- Connects a motor shaft to the friction disc of its holding brake. The disc must slide freely along the axis but turn with the shaft.
- Datum: the shaft's 42 mm shoulder, against which the part sits. A circlip groove starts 20 mm behind it.
- Shaft 35.03 mm (35.026 to 35.042), with a key 10 × 8 × 18 mm whose top is 20.5 mm from the axis.
- Disc: steel, 2.8 mm thick, from 10.4 to 13.2 mm behind the datum. Its bore will be cut to suit, inside a lining of 88 mm bore.
- From 15.2 mm on, a fixed ring of 75 mm bore surrounds the part.
- The shaft enters from the front while the disc lies loose, up to 1 mm off centre. A bearing of 62 mm outside diameter, already on the shaft behind the part, goes through the disc first.
- The brake can grip with 58 N m. Dry, warm; 12,000 a year.

Sliding under torque calls for many shallow teeth. I use sixteen, 6 mm wide, from 64 to 71 mm diameter, which pass the 75 mm ring. The 64 mm root leaves the disc a bore that the 62 mm bearing passes even 1 mm off centre. At 58 N m their flanks see about 17 MPa on the thin disc, so they will not dig in and stop it from floating.

Teeth and keyway run straight through, so the hub is pressed and sintered in one shape, 20 mm long to fill the space up to the circlip. Only the bore, 35 H7 for a press fit, and a lead-in are cut afterwards.

The lead-in is a 45° cone on the rear 5 mm of the teeth. It brings the end down to 61 mm diameter, which enters a disc well over 1 mm off centre. Full teeth remain up to 15 mm, past the disc's rear face.

The key has only 8 mm of straight flank and stands 3 mm out of the shaft. Alone it would see about 138 MPa at 58 N m. The press fit shares that load, but at its loosest it has only 0.001 mm of interference, and then the key carries nearly all. I would test this joint first, at that loosest fit.

CAD program (CadQuery, mm):

```python
"""Brake hub."""

import cadquery as cq

EDGE = 0.5                                      # lead-in chamfer
HUB_KEY = (10, 8, 18, 5)
KEYWAY_PLAY = (0.04, 0.3)
HUB_L = 20
HUB_BORE = 35
HUB_LEAD = 5                                    # a cone on the teeth centres the loose disc
SPLINES = 16
SPLINE_ROOT = 64
SPLINE_TIP = 71
SPLINE_W = 6


def keyway(bore, key, length):
    """Keyway cutter, from the axis to the bottom of the keyway."""
    width, high, _, depth = key
    top = bore / 2 - depth + high + KEYWAY_PLAY[1]
    return (
        cq.Workplane("XY")
        .center(0, top / 2)
        .rect(width + KEYWAY_PLAY[0], top)
        .extrude(length)
        .edges("|Z")
        .fillet(0.3)
    )


HUB_CONE = [(SPLINE_TIP / 2 - HUB_LEAD, HUB_L), (SPLINE_TIP / 2 + 0.5, HUB_L - HUB_LEAD - 0.5)]

ring = (
    cq.Workplane("XY")
    .circle(SPLINE_ROOT / 2)
    .circle(HUB_BORE / 2)
    .extrude(HUB_L)
    .edges("%CIRCLE")
    .edges(cq.selectors.RadiusNthSelector(0))
    .chamfer(EDGE)
)

tooth = cq.Sketch().rect(6, SPLINE_W).vertices().fillet(0.8).reset()
teeth = (
    cq.Workplane("XY")
    .polarArray(SPLINE_TIP / 2 - 3, 90 + 180 / SPLINES, 360, SPLINES)
    .placeSketch(tooth)
    .extrude(HUB_L)
)

lead = (
    cq.Workplane("XZ")
    .polyline([*HUB_CONE, (HUB_CONE[1][0], HUB_L)])
    .close()
    .revolve(360, (0, 0, 0), (0, 1, 0))
)

result = ring.union(teeth).cut(lead).cut(keyway(HUB_BORE, HUB_KEY, HUB_L))
```
